In a hard landing the lower plate of our quadcopter bows down in the middle. It needs a soft stop there that is idle in normal landings and never punches through the laminate.

Datum: the plate's underside, at its centre. The plate is 2 mm thick with a 6 mm hole. Solid laminate reaches 12 mm out from the centre before the first window. The floor is 12 mm below when the outer feet are unloaded. Above the plate's top face there is 13.4 mm of free height under a circuit board.

It should push in by hand from below, without glue, and hold against vibration. One per aircraft, 300 a year. Our printers cannot handle soft plastics.

The stop must fold, not pass the blow on, so I make it a thin cup in TPU, moulded because it cannot be printed here.

It is 11 mm high and so clears the floor by 1 mm until the outer feet give. The rim, 17.5 mm across, bears on solid laminate; the sole is 13 mm. With a 1 mm wall and the open side toward the plate, I expect it to fold at 70 to 120 N, to be tested. As it folds, the stem slides up through the hole. It stands 3 mm above the plate, so 10.4 mm of travel remains below the board.

The stem is hollow, with a wall of about 1 mm. Two barbs, 6.8 mm across, each cover only 60 degrees, so the stem can go oval as they pass the 6 mm hole. They taper to 5.2 mm for entry. The same squeeze lets them strip from the mould once the core pin is drawn.

The model, in FreeCAD:

```python
"""Centre foot. z = 0 is the sole; the plate's underside lies at z = CENTRE_FOOT_H."""

import FreeCAD as App
import Part
from FreeCAD import Vector

LOWER_T = 2
CENTRE_FOOT_D, CENTRE_SOLE_D, CENTRE_FOOT_H, SOLE_R = 17.5, 13, 11, 1.5  # it clears the floor until the outer feet give
CENTRE_WALL, CENTRE_SOLE_T, CENTRE_INSIDE_R = 1, 1.2, 0.5
STEM_D, STEM_NECK_D, STEM_BORE, STEM_BORE_FLOOR_D = 6, 5.8, 3.8, 3.5  # STEM_D is its root and the plate's hole
BARBS, BARB_ARC, BARB_D, BARB_TIP_D, BARB_LAND, BARB_H = 2, 60, 6.8, 5.2, 0.6, 3


def turned(points, angle=360):
    """A half section (radius, z) revolved about Z."""
    corners = [Vector(r, 0, z) for r, z in points]
    section = Part.Face(Part.makePolygon(corners + corners[:1]))
    return section.revolve(Vector(0, 0, 0), Vector(0, 0, 1), angle)


def circles_at(shape, z):
    """The circular edges that lie at height z."""
    return [e for e in shape.Edges if isinstance(e.Curve, Part.Circle) and abs(e.CenterOfMass.z - z) < 1e-5]


seat = CENTRE_FOOT_H + LOWER_T
top, rim, neck, tip = seat + BARB_H, CENTRE_FOOT_D / 2 - CENTRE_WALL, STEM_NECK_D / 2, BARB_TIP_D / 2
floor = rim - (CENTRE_FOOT_D - CENTRE_SOLE_D) / 2 * (1 - CENTRE_SOLE_T / CENTRE_FOOT_H)

foot = Part.makeCone(CENTRE_SOLE_D / 2, CENTRE_FOOT_D / 2, CENTRE_FOOT_H)
foot = foot.makeFillet(SOLE_R, circles_at(foot, 0))
# A cup that folds in a hard landing, while its stem slides up through the plate
foot = foot.cut(turned([(0, CENTRE_SOLE_T), (floor, CENTRE_SOLE_T), (rim, CENTRE_FOOT_H), (0, CENTRE_FOOT_H)]))
stem = turned([(STEM_BORE_FLOOR_D / 2, CENTRE_SOLE_T), (STEM_D / 2, CENTRE_SOLE_T), (neck, seat), (neck, seat + BARB_LAND), (tip, top), (STEM_BORE / 2, top)])
foot = foot.fuse(stem).removeSplitter()
foot = foot.makeFillet(CENTRE_INSIDE_R, circles_at(foot, CENTRE_SOLE_T))
barb = turned([(tip, seat), (BARB_D / 2, seat), (BARB_D / 2, seat + BARB_LAND), (tip, top)], BARB_ARC)
for k in range(BARBS):  # the hollow stem goes oval as they pass the hole
    foot = foot.fuse(barb.rotated(Vector(0, 0, 0), Vector(0, 0, 1), 360 * k / BARBS))

result = foot.removeSplitter()
Part.show(result)
```
